A router spindle's front bearings sit in this housing, which closes the nose end of an aluminium motor body. Datum: the body's front face, forward positive.

Requirements:
- Locate in the body's 62 mm bore. Four M4 screws, 90 degrees apart on a 34.5 mm radius, enter the body's 10 mm wide ribs.
- Trap a sleeve, 76 mm inside and 80 mm outside, that ends at 0.
- Let cooling air out forward between the ribs, at radii of 34.5 to 38 mm.
- Hold two bearings, 47 mm outside, from -24 to 6 mm. At both ends of the pair the outer rings measure 42 mm inside.
- Take an M50 x 1 retaining ring from 6 to 13.5 mm, and clear a spinning disc of 49.5 mm that starts at 13.8 mm.
- Close off the motor round a 30 mm shaft collar (-24 to -30 mm) without touching it. The winding begins at -30 mm.
- Carry 400 N sideways at the bearings, up to 60 K above room temperature.

Aluminium would match the body, but its 47 mm bore would open 0.03 mm more than the bearings over 60 K and let them wander. C45 grows with them. A forged blank is turned, its lobes are milled, and the bearing bore and shoulder are ground.

The flange is only 64 mm across, so the air passes outside it. Four lobes 12 mm wide reach out over the ribs to 79 mm; they carry the screws and overlap the sleeve by 1.5 mm. They are 9 mm thick, with the heads sunk 4.5 mm so that nothing stands proud.

A 61.98 mm spigot, 8 mm long, centres the housing. The hub behind it is 56 mm across, which leaves a 4.5 mm wall round the bearings. It stops at -27 mm, 3 mm short of the winding. Its end closes to 30.6 mm round the collar, a gap of 0.3 mm. At the front the mouth is 50.2 mm, clear of the disc by 0.35 mm.

CAD program (OpenSCAD, mm):

```openscad
// Front housing.

$fn = 96;
eps = 0.01;

GAP = 0.3;  // all round the shaft collar
SCREWS = 4;
SCREW_R = 34.5;
STATOR_D = 62;
CLEARANCE = 4.5;
FLANGE_D = 64;
FLANGE_T = 9;
NOSE_D = 59;
NOSE_FACE = 16;
NOSE_MOUTH_D = 50.2;
LOBE_R = 34;
LOBE_W = 12;
LOBE_TIP_D = 79;
LOBE_BLEND = 4.5;
HEAD_BORE = 7.5;
FRONT_HEAD_SEAT = 4.5;
SPIGOT_L = 8;
SPIGOT_PLAY = 0.02;
FRONT_HUB_D = 56;
FRONT_HUB_END = -27;
RETAINER_D = 50;
RETAINER_L = 7.5;
RELIEF_W = 2;  // run-outs of the grinding wheel
RELIEF_DEPTH = 0.3;
FRONT_OD = 47;
FRONT_W = 12;
FRONT_SEAT = -24;
SPACER_L = 6;
ABUTMENT_D = 41;
FRONT_CLAMP = FRONT_SEAT + 2 * FRONT_W + SPACER_L;
RETAINER_FACE = FRONT_CLAMP + RETAINER_L;
COLLAR_D = 30;

function reverse(v) = [for (i = [len(v) - 1:-1:0]) v[i]];

module half_section(outside, inside) {
    polygon([for (p = concat(outside, reverse(inside))) [p[0] / 2, p[1]]]);
}

// The corners of a run-out groove, from a ground diameter to its shoulder; way points away from the shoulder.
function relief(d, shoulder, way, inside = false) =
    let (
        root = d + 2 * RELIEF_DEPTH * (inside ? 1 : -1),
        corners = [[d, shoulder + way * RELIEF_W], [root, shoulder + way * RELIEF_W], [root, shoulder]]
    )
    way > 0 ? corners : reverse(corners);

FRONT_SPIGOT = STATOR_D - SPIGOT_PLAY;

FRONT_OUTSIDE = [
    [NOSE_D - 1, NOSE_FACE],
    [NOSE_D, NOSE_FACE - 0.5],
    [NOSE_D, FLANGE_T + 0.5],
    [NOSE_D + 1, FLANGE_T],
    [LOBE_TIP_D, FLANGE_T],
    [LOBE_TIP_D, 0],
    each relief(FRONT_SPIGOT, 0, -1),
    [FRONT_SPIGOT, 0.5 - SPIGOT_L],
    [FRONT_SPIGOT - 1, -SPIGOT_L],
    [FRONT_HUB_D, -SPIGOT_L],
    [FRONT_HUB_D, FRONT_HUB_END + 1],
    [FRONT_HUB_D - 2, FRONT_HUB_END]
];

FRONT_INSIDE = [
    [NOSE_MOUTH_D, NOSE_FACE],
    [NOSE_MOUTH_D, RETAINER_FACE],
    [RETAINER_D, RETAINER_FACE],
    [RETAINER_D, FRONT_CLAMP + 1],
    [NOSE_MOUTH_D, FRONT_CLAMP + 1],
    [NOSE_MOUTH_D, FRONT_CLAMP - 1],
    [FRONT_OD + 1, FRONT_CLAMP - 1],
    [FRONT_OD, FRONT_CLAMP - 1.5],
    each relief(FRONT_OD, FRONT_SEAT, 1, inside = true),
    [ABUTMENT_D, FRONT_SEAT],
    [ABUTMENT_D, FRONT_SEAT - 1],
    [COLLAR_D + 2 * GAP, FRONT_SEAT - 1],
    [COLLAR_D + 2 * GAP, FRONT_HUB_END]
];

module front_flange() {
    offset(r = -LOBE_BLEND) offset(delta = LOBE_BLEND) {
        circle(d = FLANGE_D);
        for (i = [0:SCREWS - 1])
            rotate(i * 360 / SCREWS) translate([LOBE_R, 0]) circle(d = LOBE_W);
    }
}

module screw_hole() {
    translate([0, 0, -eps]) cylinder(d = CLEARANCE, h = FLANGE_T + 2 * eps);
    translate([0, 0, FRONT_HEAD_SEAT]) cylinder(d = HEAD_BORE, h = FLANGE_T - FRONT_HEAD_SEAT + eps);
}

difference() {
    intersection() {
        rotate_extrude() half_section(FRONT_OUTSIDE, FRONT_INSIDE);
        translate([0, 0, FRONT_HUB_END - 1])
            linear_extrude(NOSE_FACE - FRONT_HUB_END + 2) front_flange();
    }
    for (i = [0:SCREWS - 1])
        rotate(i * 360 / SCREWS) translate([SCREW_R, 0, 0]) screw_hole();
}
```
